Inside a 24 V motor, a brass brush guide must be joined electrically to a flat wiring board beside it, for up to 2.7 A, and the guide arrives after the link is in place, so the link has to let it slide into place along its own axis. Taking the board's front face as datum, the guide's axis lies parallel to it and 5.8 mm ahead; the guide is 7 mm round, with two flats 5.5 mm apart that are square to the board and exposed for 2.5 mm of its length. The board is 1.2 mm thick, has two 1.1 mm holes at 5 mm centres, evenly either side of the guide's axis and 1.05 mm in from the guide's exposed end, and 1.5 mm of free depth behind it, and the works needs 12,000 links a year.

A flat fork does the job without a bend: two prongs straddle the guide's flats and two legs go through the board. It is stamped from 0.5 mm C260 brass and tinned, so that it solders easily at both ends.

The prongs are 5.6 mm apart, 0.05 mm a side over the flats, a gap that solder fills. They reach 7.8 mm from the board, 2 mm past the guide's axis. The slot between them stops 2 mm from the board, 0.3 mm short of the guide's round body.

Each leg is 0.8 x 0.5 mm, 0.94 mm across its corners, and enters a 1.1 mm hole. At 1.9 mm long it stands 0.7 mm out behind for the solder. The two legs are the narrowest section, at 2.7 A / 0.8 mm² = 3.4 A/mm². Corners are rounded to 0.25 mm, except where the legs meet the shoulder, which must sit flat on the board.

The part in CadQuery (millimetres):

```python
"""Brush terminal."""

import cadquery as cq

BOND = 0.05
GUIDE_PLAY = 0.1
GUIDE_FLATS = 5.5
FORK_T = 0.5
FORK_W = 8.4
FORK_H = 7.8
FORK_BACK = 2
FORK_CORNER = 0.25
FORK_LEG_W = 0.8
FORK_LEG_L = 1.9
FORK_LEG_SPAN = 5


def fork_corners():
    """The terminal's outline: its back stands on the board's front face at x = 0, its legs go through it, and its prongs point to -x."""
    gap, leg = (GUIDE_FLATS + GUIDE_PLAY) / 2, FORK_LEG_SPAN / 2
    half = [(0, leg - FORK_LEG_W / 2), (FORK_LEG_L, leg - FORK_LEG_W / 2), (FORK_LEG_L, leg + FORK_LEG_W / 2), (0, leg + FORK_LEG_W / 2),
            (0, FORK_W / 2), (-FORK_H, FORK_W / 2), (-FORK_H, gap), (-FORK_BACK, gap)]
    return half + [(x, -y) for x, y in half[::-1]]


terminal = (
    cq.Workplane("XY")
    .polyline(fork_corners())
    .close()
    .extrude(FORK_T)
    .edges("|Z")
    .filter(lambda edge: abs(edge.Center().x) > BOND or abs(edge.Center().y) > FORK_W / 2 - BOND)
    .fillet(FORK_CORNER)
)

result = terminal
```
